- Closes the top of a drop-out fuse holder against the arc's blast, clamps the fuse link's head and carries 100 A from it to a spring-loaded contact leaf. It also latches the holder in that leaf.
- Datum: top face of the holder's neck, on its axis.
- Neck: M22 × 1.5 outside thread down to 9 mm below the datum; a wider shoulder at 12 mm below.
- The link's head, 19 mm across and 2 mm thick, lies on the neck.
- Leaf: a round dimple, open downward, with its floor 16.5 mm above the datum. The floor is 13 mm wide, the mouth 19 mm, the depth 3 mm, the wall at 45°. A rivet end, 6 mm wide and 1 mm high, stands down from the floor's centre.
- The leaf presses down with about 85 to 105 N. The cap slides in and out of the dimple sideways.
- Taken off with a spanner for every new link.
- Outdoors; 20,000 a year.

Every feature but the spanner flats is round, so the cap is turned from 27 mm hexagon bar and the flats come with the bar. Brass cuts easily and conducts; silver keeps the contact faces good outdoors.

- **Height:** 26.5 mm, which reaches from the neck's thread to the dimple's floor.
- **Bore:** 12 mm deep. With the link's head clamped, the rim stays 2 mm above the shoulder, so the cap always tightens on the head. About 8 mm of thread engage. A 3 mm relief at the bottom lets the threading tool run out.
- **Contact button:** 17 mm across with a 2.5 mm bevel at 45°, the angle of the dimple's wall. It sits there with 0.5 mm of play all round and can ride out when the holder is pulled.
- **Top recess:** 9.5 mm wide and 1.5 mm deep, to clear the rivet end. The cap then bears on the flat ring round it.
- **Hexagon:** 15 mm high, with bevelled corners.

The part in OpenSCAD (millimetres):

```openscad
// Cap, open end down. The origin is on the axis at the rim,
// 10 mm below the neck's top face when the link's head is clamped.

$fn = 96;

LENGTH = 350;
LUG_Z = 5;
BRACKET_T = 5;
LEAF_T = 1.5;
LEAF_DROP = 33;
HOOD_T = 1.5;
BRACKET_Z = LENGTH - LUG_Z + BRACKET_T / 2;
HOOD_Z = BRACKET_Z + (BRACKET_T + HOOD_T) / 2;
LEAF_Z = HOOD_Z + (HOOD_T + LEAF_T) / 2;
DIMPLE_H = 3;
SPRING_Z = LEAF_Z - LEAF_DROP + LEAF_T / 2;
TOP_Z = 262;
TOP_H = 31;
NECK_D = 22;
NECK_H = 12;
CAP_AF = 27;
CAP_ROUND = 32;
CAP_HEX_H = 15;
CAP_DEPTH = 12;
CAP_BUTTON_D = 17;
CAP_CHAMFER = 1.5;
CAP_RELIEF = [22.4, 3];  // diameter, depth
CAP_RECESS = [9.5, 1.5];  // diameter, depth
CAP_LEAD = 2.5;
CAP_FILLET = 0.5;
BUTTON_T = 2;
BUTTON_Z = TOP_Z + TOP_H + NECK_H;
CAP_Z = BUTTON_Z + BUTTON_T - CAP_DEPTH;
CAP_H = SPRING_Z - LEAF_T + DIMPLE_H - CAP_Z;
eps = 0.01;

flat = CAP_AF / 2;
corner = CAP_ROUND / 2;
button = CAP_BUTTON_D / 2;

// Half section of the turned shape: chamfered hexagon below, button above.
module outline() {
    polygon(concat(
        [[0, 0], [flat, 0], [corner, CAP_CHAMFER],
         [corner, CAP_HEX_H - CAP_CHAMFER], [flat, CAP_HEX_H]],
        [for (a = [270:-7.5:180])
            [button + CAP_FILLET * (1 + cos(a)),
             CAP_HEX_H + CAP_FILLET * (1 + sin(a))]],
        [[button, CAP_H - CAP_LEAD], [button - CAP_LEAD, CAP_H], [0, CAP_H]]
    ));
}

module cap() {
    difference() {
        intersection() {
            translate([0, 0, -eps])
                linear_extrude(CAP_H + 2 * eps)
                    circle(r = flat / cos(30), $fn = 6);
            rotate_extrude() outline();
        }
        translate([0, 0, -eps])
            cylinder(d = NECK_D, h = CAP_DEPTH + eps);
        translate([0, 0, CAP_DEPTH - CAP_RELIEF[1]])
            cylinder(d = CAP_RELIEF[0], h = CAP_RELIEF[1]);
        translate([0, 0, CAP_H - CAP_RECESS[1]])
            cylinder(d = CAP_RECESS[0], h = CAP_RECESS[1] + eps);
    }
}

cap();
```
